Fine rotation of an optical stage works through a lever that can be locked to the platform's drum. Design that lever. x and y are from the rotation axis, heights from the drum's flange.

- Drum: stainless steel, 27.95 mm across, on a 36 mm flange. The lever stays put while the drum turns in it by hand.
- Locking: an M5 × 0.5 screw on the +y side, at height 4 mm, pushes a pad 4.4 mm across and 5 mm long onto the drum.
- Micrometer: flat tip, pushing along x at y = -26, height 4 mm, on a 4 mm hardened ball centred at x = 3. Travel is -8 to +5 mm.
- A flat plunger pushes back on the same line with 9 to 19 N.
- Room: 38 mm round and 8.3 mm high, plus pockets out to 32 mm: x -13 to 10 toward -y, x -10 to 13 toward +y.
- Yearly need: 500.

The lever rubs on a stainless drum at every coarse turn, so it is brass C360, which runs on steel without seizing. It is milled from flat bar and bored to 28 mm, which leaves 0.05 mm of play on the drum. At 8 mm thick it has 0.3 mm to spare under the roof.

The arm is 6 mm wide and stands 7.5 mm out from the ring. The spring alone can bend it with at most 19 × 7.5 / 48 = 3 MPa. Its end is a 9 mm round, so the flat plunger always presses 4.5 mm from the round's centre, whatever the angle. On the other side the ball is pressed into a reamed hole and stands 0.5 mm proud, so the micrometer meets hard steel and not brass.

Opposite, an 8 mm wide boss reaches 26 mm out. With the pad tight, that leaves the screw 7 mm of thread. Behind the thread a 4.5 mm bore guides the pad.

The part in CadQuery (millimetres):

```python
"""Clamp ring. z = 0 is at its mid-height, 4 mm above the drum's flange."""

import cadquery as cq

PITCH = {3: 0.5, 4: 0.7, 5: 0.5, 6: 1, 8: 0.75, 9: 0.75, 22: 1}  # ISO metric threads; M5, M8, M9 and M22 are fine
PRESS = 0.03
DRUM_D = 28
RING_D = 37
RING_H = 8
ARM_W = 6
HEAD_D = 9
BOSS_W = 8
BOSS_L = 26
CLAMP_THREAD = 5
CLAMP_TAP = 9
BALL_D, BALL_X = 4, 3
DRIVE_Y = -26
BALL_SEAT = HEAD_D / 2 - BALL_X + BALL_D / 2 - 0.5  # reamed depth
RIGHT = "YZ"
BACK = "ZX"


def hole(body, point, facing, *steps):
    """Stepped hole in a face that looks the given way; each step is (diameter, depth)."""
    for d, depth in steps:
        body = body.cut(cq.Workplane(facing, origin=point).circle(d / 2).extrude(-depth))
    return body


def reamed(d, depth):
    return (d, depth), (round(d - 0.2, 1), depth + 0.5)


ring = (
    cq.Workplane("XY", origin=(0, 0, -RING_H / 2))
    .circle(RING_D / 2)
    .extrude(RING_H)
    .moveTo(0, BOSS_L / 2)
    .rect(BOSS_W, BOSS_L)
    .extrude(RING_H)
    .moveTo(0, DRIVE_Y / 2)
    .rect(ARM_W, -DRIVE_Y)
    .extrude(RING_H)
    .moveTo(0, DRIVE_Y)
    .circle(HEAD_D / 2)
    .extrude(RING_H)
    .edges("|Z")
    .edges(cq.selectors.BoxSelector((-HEAD_D, DRIVE_Y + 1, -RING_H), (HEAD_D, BOSS_L - 1, RING_H)))
    .fillet(2.2)
    .moveTo(0, 0)
    .circle(DRUM_D / 2)
    .cutBlind(RING_H)
)
ring = hole(ring, (0, BOSS_L, 0), BACK, (CLAMP_THREAD, CLAMP_TAP), (CLAMP_THREAD - PITCH[CLAMP_THREAD], BOSS_L))
ring = hole(ring, (HEAD_D / 2, DRIVE_Y, 0), RIGHT, *reamed(BALL_D - PRESS, BALL_SEAT))

result = ring
```
